This part closes the service end of a robot joint, over its drive board. It is in full view and comes off for repairs.
- Datum: the housing's rim. The housing is 106 mm across.
- A lip on the rim, 101 mm across and 4 mm high, with an O-ring of 2 mm cord round it. The seal needs a 1.6 mm gap above the rim.
- Three brass posts on an 84 mm circle end 26.6 mm above the rim, with M3 threads 6 mm deep.
- The cables on the board reach 27.1 mm above the rim.
- Load: knocks, hands, and the squeeze of the O-ring.
- Massage oil and cleaner; no sharp edges near a client.
- 600 a year, in a colour of its own.

At 600 a year, in a set colour and always in view, the cap suits injection moulding in through-coloured PBT: a scratch doesn't show another colour, and no painting is needed. ABS is easier to mould, but massage oil cracks it where it is under lasting tension, and the countersunk heads spread their seats for as long as they are tight. PBT shrinks by nearly 2%, against 0.5% for ABS, so the mould must be cut for it.

The outer wall is 2.25 mm, with 2° of draft on the sides. The cap is 31.9 mm high and starts 1.6 mm above the rim, so its edge squeezes the O-ring by a fifth. The 101.5 mm mouth slips over the lip with 0.25 mm all round and is centred by it. The roof stays 4 mm clear of the cables.

Three bosses reach down to the brass posts, which set the height; tightening the screws can't crush the seal. The countersunk heads lie 3.5 mm deep, out of the way of a wiping cloth. An M3 × 8 screw then has 4.6 mm of thread in its post.

A bevel, 7 mm wide and 5 mm high, and 5 mm radii take the edge off the end that a client might touch. Left square, the outer edge of the mouth and the rims of the three screw recesses would still be sharp to a hand, so they are rounded too. The mouth has a 0.5 mm radius: it leaves the O-ring a flat 1.7 mm wide, and the mould parts 0.5 mm above the mouth. The recesses have 0.4 mm, as 0.5 mm would run over onto the bevel.

CAD program (CadQuery, mm):

```python
"""Large cap. z = 0 is the axis of the joint's branch; the housing's rim is at z = 52."""

import math
import cadquery as cq

CLEAR = {3: 3.4, 4: 4.5, 5: 5.5, 6: 6.6, 8: 9}
SUNK_HEAD = {3: 6.8, 4: 9, 8: 18}  # countersinks for ISO 10642
CAP_CORD = 2
CAP_WALL = 2.25
CAP_DRAFT = 2
CAP_GAP = 0.8 * CAP_CORD
CAP_BEVEL, CAP_SUNK = (7, 5), 3.5  # width and height of the cap's bevel; how deep its screws lie
MOUTH_R, RECESS_R = 0.5, 0.4  # on the mouth's outer edge, and on the rims of the screw recesses, where more would run onto the bevel
BOARD_RISE, BOARD_T, CAP_POST, CAP_RISE = 25, 1.6, 8, 41.5  # all over the rear plate
SPRING_H = 1.4
SNAP_LAND = 3
POST_ANGLE = 90

d = 106
rim = 52
wall = -2.5  # the can's front wall begins here
motor = (70, 18, 28, 51, 40)  # outside, stack, length, stator bore, rotor bore
bearing = ("6805", 25, 37, 7)  # rotor bearings: name, bore, outside, width
post_pcd = 84

front = wall + 1  # front rotor bearing
front_top = front + bearing[3]
can_floor = front_top + SNAP_LAND
stack = can_floor + 3.5
coil = stack - (motor[2] - motor[1]) / 2
coil_top = coil + motor[2]
rear = coil_top + 0.6  # rear rotor bearing
rear_top = rear + bearing[3]
plate = rear_top + SPRING_H  # top of the rear plate
board = plate + BOARD_RISE
boss = board + BOARD_T + CAP_POST  # where the cap's bosses end
top = plate + CAP_RISE


def tan(degrees):
    return math.tan(math.radians(degrees))


def posts(z):
    return cq.Workplane("XY", origin=(0, 0, z)).polarArray(post_pcd / 2, POST_ANGLE, 360, 3)


def cap_body(wall):
    """The cap's outside, or with a wall the room in it."""
    low, (wide, high) = rim + CAP_GAP, CAP_BEVEL
    neck = d / 2 - tan(CAP_DRAFT) * (top - high - low)
    return (
        cq.Workplane("XZ")
        .polyline([
            (0, low),
            (d / 2 - wall, low),
            (neck - wall, top - high - wall / 2),
            (neck - wide - 0.3 * wall, top - wall),
            (0, top - wall),
        ])
        .close()
        .revolve(360, (0, 0, 0), (0, 1, 0))
        .edges("%CIRCLE and (not <Z)")
        .fillet(5 - wall)
    )


def cap_hollow():
    cone = cq.Solid.makeCone(4.6, 5.6, top - boss)
    hollow = cap_body(CAP_WALL).cut(posts(boss).eachpoint(lambda loc: cone.moved(loc)))
    # the roots of the bosses
    return (
        hollow.faces("%CONE")
        .filter(lambda f: f.BoundingBox().xlen < 20)
        .edges()
        .filter(lambda e: e.BoundingBox().zmin > boss + 1)
        .fillet(0.8)
    )


seat = top - CAP_SUNK
recess_d, recess_depth = SUNK_HEAD[3] + 0.4, CAP_SUNK - 0.2

cap = cap_body(0).edges("<Z").fillet(MOUTH_R).cut(cap_hollow())

# countersunk screw holes through the bosses
cap = (
    cap.copyWorkplane(cq.Workplane("XY", origin=(0, 0, seat + 0.2)))
    .polarArray(post_pcd / 2, POST_ANGLE, 360, 3)
    .cskHole(CLEAR[3], recess_d, 90)
)

# recesses over the screws
cap = cap.cut(posts(top).circle(recess_d / 2).extrude(-recess_depth))

# only the recesses reach the top
cap = (
    cap.faces("%CYLINDER")
    .edges()
    .filter(lambda e: e.Center().z > top - 1)
    .fillet(RECESS_R)
)

result = cap
```
